This part is the left side of a floor-standing chiller's cabinet, 250 mm wide and 500 deep. Measure x from the centreline (left is negative), y from mid-depth (rear is positive) and z from the floor.

- Base and shelf: undersides at z 50 and 356. Their flanges take screws at z 62 and 346, at x −81 in front and −114 behind.
- Front: fascia and louvre panel are trays 15 deep and should end flush at y −250. The air inlet between both walls is 144 wide. Fascia screws: x −90, z 390 and 540.
- Rear panel: 210 wide, on y 250; screws at x −97, z 90, 320 and 555.
- Vent panel: 406 long, outside the wall; its 380 mm flanges reach inward under base and shelf.
- Top: rests at z 589. Its skirt lies 0.4 outside the wall, with a 1 mm inside bend; screws at y ±212, z 574.5.

We build 1,500 a year. Users wipe it with 70% ethanol.

One folded sheet serves as side panel and corner posts, so the cabinet needs no separate frame uprights. It is 1 mm DC01, laser cut, bent to a single 1 mm inside radius and powder coated, with no die of its own.

At the front the sheet forms a post face 21 mm wide, steps back 15 mm and runs inward to x −72. The 15 mm trays seat on that flange and finish flush with the post, and half of the 144 mm inlet stays open. The rear flange is 35 mm wide and reaches x −90, so it lies behind the rear panel's screws.

The side window is 386 × 306 mm and open at the foot. The vent panel's 380 mm flanges pass through it, and the panel covers the wall by 10 mm at each end.

The front and rear folds carry the top at z 589. The side itself stops 1 mm lower, because its square edge would otherwise strike the inside of the top's bend.

The model, in build123d:

```python
"""Left wall. Here z 0 is the wall's foot, 50 mm above the floor; x and y are the cabinet's."""

from build123d import *

WIDTH, DEPTH = 250, 500
FLOOR, SPLIT, HEIGHT = 50, 356, 590  # underside of base, underside of shelf, top face
SKIN, PLATE, RIM = 1, 2, 20  # panels; base, shelf and rear panel; flange height. Bends have an inside radius of one thickness
POST, RECESS = 21, 15
SIDE, FRONT, BACK = WIDTH / 2, -DEPTH / 2, DEPTH / 2
SEAT = FRONT + RECESS  # the walls' recessed flanges, on which fascia and louvre panel lie
MOUTH = 144
REAR_FLANGE = 35
REAR = BACK + PLATE
WINDOW_LENGTH = 386
PILOT = 2.7
CLEAR = 4
SMALL_PILOT = 2.3
FRAME_Z = (62, 346)  # holes in the flanges of base and shelf
FRONT_SCREWS = [(x, SEAT, z) for x in (-81, 81) for z in FRAME_Z]
BACK_SCREWS = [(x, BACK, z) for x in (-114, 114) for z in FRAME_Z]
REAR_SCREWS = [(x, REAR, z) for x in (-97, 97) for z in (90, 320, 555)]
FASCIA_SCREWS = [(x, SEAT + SKIN, z) for x in (-90, 90) for z in (390, 540)]
TOP_SCREW_Y, TOP_SCREW_Z = (-212, 212), 574.5
UP, DOWN = (Align.CENTER, Align.CENTER, Align.MIN), (Align.CENTER, Align.CENTER, Align.MAX)
X, Y, Z = Vector(1, 0, 0), Vector(0, 1, 0), Vector(0, 0, 1)


def facing(point, way):
    return Plane(Vector(point), z_dir=way).location


def holes(d, points, way=Z, shift=(0, 0, 0)):
    """Holes through the sheet that lies at each point."""
    with Locations(*[facing(Vector(p) + shift, way) for p in points]):
        Cylinder(d / 2, 10, mode=Mode.SUBTRACT)


def folded(points, t=SKIN):
    """The section of a sheet whose middle runs through these corners."""
    with BuildSketch() as section:
        with BuildLine():
            FilletPolyline(*points, radius=1.5 * t)
        trace(line_width=t)
    return section.sketch


def make_right_wall():
    x, post, m = SIDE - SKIN / 2, SIDE - POST + SKIN / 2, SKIN / 2
    right = lambda screws: [p for p in screws if p[0] > 0]
    with BuildPart() as wall:
        with BuildSketch():
            add(folded([(MOUTH / 2, SEAT + m), (post, SEAT + m), (post, FRONT + m), (x, FRONT + m), (x, BACK - m), (SIDE - REAR_FLANGE, BACK - m)]))
        extrude(amount=HEIGHT - SKIN - FLOOR)
        with Locations((SIDE, 0, HEIGHT - SKIN - FLOOR)):  # the top rests on the posts; the side clears its bend
            Box(10, 2 * DEPTH, SKIN, align=DOWN, mode=Mode.SUBTRACT)
        with Locations((SIDE, 0)):
            Box(RIM, WINDOW_LENGTH, SPLIT - FLOOR, align=UP, mode=Mode.SUBTRACT)
        holes(CLEAR, right(FRONT_SCREWS + BACK_SCREWS + FASCIA_SCREWS), Y, -Z * FLOOR)
        holes(PILOT, right(REAR_SCREWS), Y, -Z * FLOOR)
        holes(SMALL_PILOT, [(SIDE, y, TOP_SCREW_Z - FLOOR) for y in TOP_SCREW_Y], X)
    return wall.part


result = mirror(make_right_wall(), Plane.YZ)
```
